The upright of a bench microscope guides the head and houses its focus drive. Millimetres: x from the middle, y back from the front face, z up from the foot.
- Base: four M4 screws from below, x ±27, y 16 and 39.
- Guide rails: M3 screws at x ±27, z 35, 125 and 205, seats at y 11. They pass on 56 N and 7,700 N mm forward.
- Between them a slide, 28 wide, y 1 to 22, travels z -6 to 309.
- Focus shaft: across at y 27.35, z 150, in bushes 10 across, 6.5 long, flanged at x ±47.
- Light control: M7 neck through the right wall, y 28, z 72.
- Handle: legs 4 x 18 at x ±34, y 31, through the top, z 250; feet under it lift 81 N. A countersunk M3 screw from above, x ±37.3, y 14.5, keeps each foot in place.
- Rear cover: M3 screws at x ±36, 18 and 224 up the back.
- Lamp wires: down through the foot behind the slide, at about x 11, y 32.
- 2,500 a year.

Rails, shaft, handle and cover all need seats on one body, which suits an A380 die casting at this volume. It is a 3 mm shell, open at the back, and its sides spread 1.5 degrees that way so that the core draws out.

The front slot is 29.8 mm wide, 0.9 mm clear of the slide on each side. It runs out through foot and top, because the slide travels past both. Six bosses, 8 mm high, bring the rails to their seats.

At the focus shaft, a boss outside and a pad inside thicken the wall to about 6.9 mm, so each bush is held over its full 6.5 mm. Both bores are reamed in one line.

The top has two notches, open at the back. The handle's legs slide in there, and its feet pull up against the underside of the top instead of on screws. The floor is thick enough for 5 mm of M4 thread, and both ends are milled square.

The model, in CadQuery:

```python
"""Column. Here its front face lies at y 145 and its foot at z 35, the height of the stage."""

from math import cos, radians, sin, tan
import cadquery as cq

X, Y, Z = cq.Vector(1, 0, 0), cq.Vector(0, 1, 0), cq.Vector(0, 0, 1)
SIDES = (1, -1)  # right, left
PITCH = {3: 0.5, 4: 0.7}
DRAFT = 1.5
WALL = 3

STAGE = 35
COLUMN_Y, COLUMN_HALF, COLUMN_TOP, SLOT_HALF = 145, 45, 285, 14.5
LEAN = radians(1.8)
BACK = cq.Plane((0, 193, STAGE), (-1, 0, 0), (0, cos(LEAN), sin(LEAN)))  # the leaning back; its y runs up
BACK_SCREWS = [BACK.toWorldCoords((s * 36, v, 0)) for s in SIDES for v in (18, 224)]
COLUMN_SCREWS = [(s * 27, y, STAGE) for s in SIDES for y in (161, 184)]
HANDLE_Y = 176
HANDLE_W = 18
HANDLE_SCREWS = [(s * 37.3, 159.5, COLUMN_TOP) for s in SIDES]
RAIL_SEAT = 156
RAIL_SCREWS = [(s * 27, RAIL_SEAT, z) for s in SIDES for z in (70, 160, 240)]
FOCUS_AT = cq.Vector(0, 172.35, 185)
BOSS_X = 47
SLOPE = radians(DRAFT)
DIMMER = cq.Plane(
    (COLUMN_HALF - WALL + 25 * sin(SLOPE), COLUMN_Y + WALL + 25 * cos(SLOPE), 107),
    (0, 0, -1),
    (cos(SLOPE), -sin(SLOPE), 0),
)  # on the inside of the right wall


def peg(at, out, d, height, taper):
    """Round, d across at its foot, narrowing outward."""
    return cq.Solid.makeCone(d / 2, d / 2 - height * tan(radians(taper)), height, cq.Vector(at), out)


def hole_form(at, out, d, depth, tap=False, sink=0):
    """It ends in the drill's point; under a thread the core hole runs on for three pitches."""
    pitch = PITCH[d] if tap else 0
    mouth = [(sink / 2 + 0.3, 0.3), (d / 2, (d - sink) / 2)] if sink else [(d / 2, 0.6)]
    core = [((d - pitch) / 2, -depth), ((d - pitch) / 2, -depth - 3 * pitch)] if tap else []
    tip = (0, -depth - 3 * pitch - 0.3 * (d - pitch))
    form = (
        cq.Workplane("XZ")
        .polyline([(0, mouth[0][1]), *mouth, (d / 2, -depth), *core, tip])
        .close()
        .revolve(360, (0, 0), (0, 1))
    )
    return form.val().moved(cq.Plane(at, normal=out).location)


def column_form(inset=0, floor=0, roof=0):
    """Drawn at its wide back end, narrowing to the front."""
    length = 60
    grow = length * tan(SLOPE)
    half = COLUMN_HALF - inset + grow
    low, top = STAGE + floor - grow, COLUMN_TOP - roof + grow
    outline = cq.Sketch().rect(2 * half, top - low).vertices(">Y").fillet(4 - inset + grow)
    return (
        cq.Workplane("XZ", origin=(0, COLUMN_Y + inset + length, (low + top) / 2))
        .placeSketch(outline)
        .extrude(length, taper=DRAFT)
    )


inside = COLUMN_Y + WALL

# the foot runs on below the stage and is trimmed with the top
column = column_form(floor=-5).faces("<Y").edges("not <Z").fillet(2.5)

# raised control panel
panel = (
    cq.Workplane(DIMMER)
    .workplane(offset=2)
    .center(13, 10)
    .placeSketch(cq.Sketch().rect(92, 60).vertices().fillet(3))
    .extrude(1.9, taper=30)
)
column = column.union(panel)
for s in SIDES:
    column = column.union(peg(FOCUS_AT + X * (s * (COLUMN_HALF - 0.5)), X * s, 40, BOSS_X - COLUMN_HALF + 0.5, 40))

column = column.cut(column_form(WALL, 6, 4))

for s in SIDES:
    # pad for the bush
    pad = cq.Workplane("ZX", origin=(s * 41.75, inside, FOCUS_AT.z)).rect(18, 4.5).extrude(32, taper=DRAFT)
    handle_notch = (
        cq.Workplane("XZ", origin=(s * 34, 190, COLUMN_TOP - 1.5))
        .rect(6, 13)
        .extrude(190.3 - HANDLE_Y + HANDLE_W / 2, taper=1)
    )
    column = column.union(pad).cut(handle_notch)

for p in RAIL_SCREWS:
    column = column.union(peg(p, Y * -1, 6.5, RAIL_SEAT - inside, -DRAFT))
for p in BACK_SCREWS:
    column = column.union(peg((p.x, inside, p.z), Y, 7.8, 50, 1))

slot_width = 2 * (SLOT_HALF + 0.4)
column = column.cut(cq.Workplane("ZX", origin=(0, COLUMN_Y, 200)).rect(200, slot_width).extrude(23, taper=1))
column = column.cut(cq.Workplane("ZX", origin=(0, COLUMN_Y, 65)).rect(90, slot_width).extrude(38, taper=1))

column = column.cut(cq.Workplane(BACK).rect(200, 700).extrude(100))
blank = column.intersect(
    cq.Workplane("XY", origin=(0, 170, STAGE)).rect(120, 80).extrude(COLUMN_TOP - STAGE)
)

holes = [
    *[hole_form(p, Z * -1, 4, 7, tap=True) for p in COLUMN_SCREWS],
    *[hole_form(p, Y, 3, 6, tap=True) for p in RAIL_SCREWS],
    *[hole_form(p, BACK.zDir, 3, 9.5, tap=True) for p in BACK_SCREWS],
    *[hole_form(p, Z, 3.4, 5, sink=6.8) for p in HANDLE_SCREWS],
    hole_form(FOCUS_AT + X * BOSS_X, X, 10, 2 * BOSS_X + 1),
    hole_form(DIMMER.toWorldCoords((0, 0, 4)), DIMMER.zDir, 7.2, 5),
]

body = blank
for h in holes:
    body = body.cut(h)

result = body
```
